- Closes the side of a truck's gear housing over the motor pinion. It comes off whenever the gear mesh is set or the pinion changed, so removal must be quick.
- Datum: the spur's axis and the flat face of the motor mount; depths run away from the motor.
- Pinion: axis 28.5 mm to the right, adjustable by 1 mm either way. Its teeth are 19 mm across, and its 11 mm hub ends 14 mm deep.
- Fixed spur housing beside it: round about the spur's axis, radius 22.9 mm at the face and 22.7 mm at 12 mm depth. It then steps to 18.2 mm at 13 mm depth and runs on beyond 25 mm. It is open toward the pinion, 33.4 mm round about the pinion's axis and 15.2 mm deep. Two of its screw bosses, 6.8 mm across and 11 mm deep, stand out 15 mm to the right, 19.4 mm above and below the spur's axis.
- Mount: one 3.2 mm hole for an M3 screw, 44 mm right and 15.5 mm up.
- Motor screws: two M3 cap screws on 7 mm washers, 12.5 mm above and below the pinion's axis, which move with it. Their heads stand 3.5 mm off the mount's face, inside the cover.
- Deck: 23 mm below the axis.
- Load: only thrown grit and splashes.
- Yearly need: 20,000.

With one screw hole, the cover needs something else to stop it turning. The round housing does that. I cut the cover's open side to the housing's stepped outline with 0.15 mm of play. The contact arc runs to both sides of the line from the spur's axis to the screw, so the cover cannot swing either way.

The rest is a round cup, 37 mm across at the face, with 1.8 mm walls and floor. Its floor lies 15.2 mm deep, 1.2 mm beyond the pinion's hub. About 6 mm stays free round the teeth at either end of the adjustment. The motor screws set the cup's width: there, their washers pass 0.6 mm from its wall.

A 4 mm rib joins the cup to a 6.8 mm boss, cored 9 mm deep so that the screw forms its own thread.

It is injection moulded in glass-filled nylon. Everything draws along the pinion's axis, so the mould needs no slides.

The part in FreeCAD (millimetres):

```python
"""Pinion cover. One screw holds it against the motor mount; with it off, the mesh is set and the pinion changed.

The origin lies on the spur's axis, with x to the right and y up. z runs toward the motor, and the mount's face is at z = 13.
The centre case is the spur housing.
"""

from math import atan2, degrees, hypot, radians, tan

import FreeCAD as App
import Part
from FreeCAD import Vector

DRAFT = 1
PILOT = 2.5
MODULE = 1
MOTOR_TEETH = 17
SPUR_TEETH = 40
MOTOR_Y = MODULE * (MOTOR_TEETH + SPUR_TEETH) / 2
MOUNT_FACE = 13
COVER_SCREW = (44, 15.5)


def boss(spot, d, z0, z1, draft=DRAFT):
    height = abs(z1 - z0)
    tip = d / 2 - height * tan(radians(draft))
    return Part.makeCone(d / 2, tip, height, Vector(*spot, z0), Vector(0, 0, z1 - z0))


def pilot(spot, z0, z1):
    """Cored for a thread-forming screw that enters at z0."""
    return boss(spot, PILOT + 0.08, z0, z1, 0.55)


def rib(a, b, width, z0, z1):
    du, dv = b[0] - a[0], b[1] - a[1]
    length = hypot(du, dv)
    inset = (z0 - z1) * tan(radians(DRAFT))

    def section(inset, z):
        x0, x1, y = inset, length - inset, width / 2 - inset
        corners = [Vector(x0, -y, z), Vector(x1, -y, z), Vector(x1, y, z), Vector(x0, y, z)]
        return Part.makePolygon(corners + corners[:1])

    solid = Part.makeLoft([section(inset, z1), section(0, z0)], True, True)
    return solid.rotated(Vector(0, 0, 0), Vector(0, 0, 1), degrees(atan2(dv, du))).translated(Vector(*a, 0))


def centre_case_outside(play=0.0):
    return [(0, MOUNT_FACE), (22.9 + play, MOUNT_FACE), (22.7 + play, 1 - play), (18.2 + play, -play), (17.9 + play, -13.3), (0, -13.3)]


PINION_ROOM = (33.4, -2.2)  # inside the cover: diameter, floor

face, (room, floor) = MOUNT_FACE, PINION_ROOM

# Drawn on the -x side, so that the seam stays clear of the cover
outline = [Vector(-r, 0, z) for r, z in centre_case_outside(0.15)]
centre_case = Part.Face(Part.makePolygon(outline + outline[:1])).revolve(Vector(0, 0, 0), Vector(0, 0, 1), 360)

# Turned so that the seam lies inside the rib
screw_boss = boss(COVER_SCREW, 6.8, face, 2).rotated(Vector(*COVER_SCREW, 0), Vector(0, 0, 1), 45)

result = (
    boss((MOTOR_Y, 0), room + 3.6, face, floor - 1.8)
    .fuse(rib((MOTOR_Y, 0), COVER_SCREW, 4, face, 2))
    .fuse(screw_boss)
    .cut(boss((MOTOR_Y, 0), room, face, floor))
    .cut(centre_case)
    .cut(pilot(COVER_SCREW, face, 4))
    .removeSplitter()
)
Part.show(result)
```
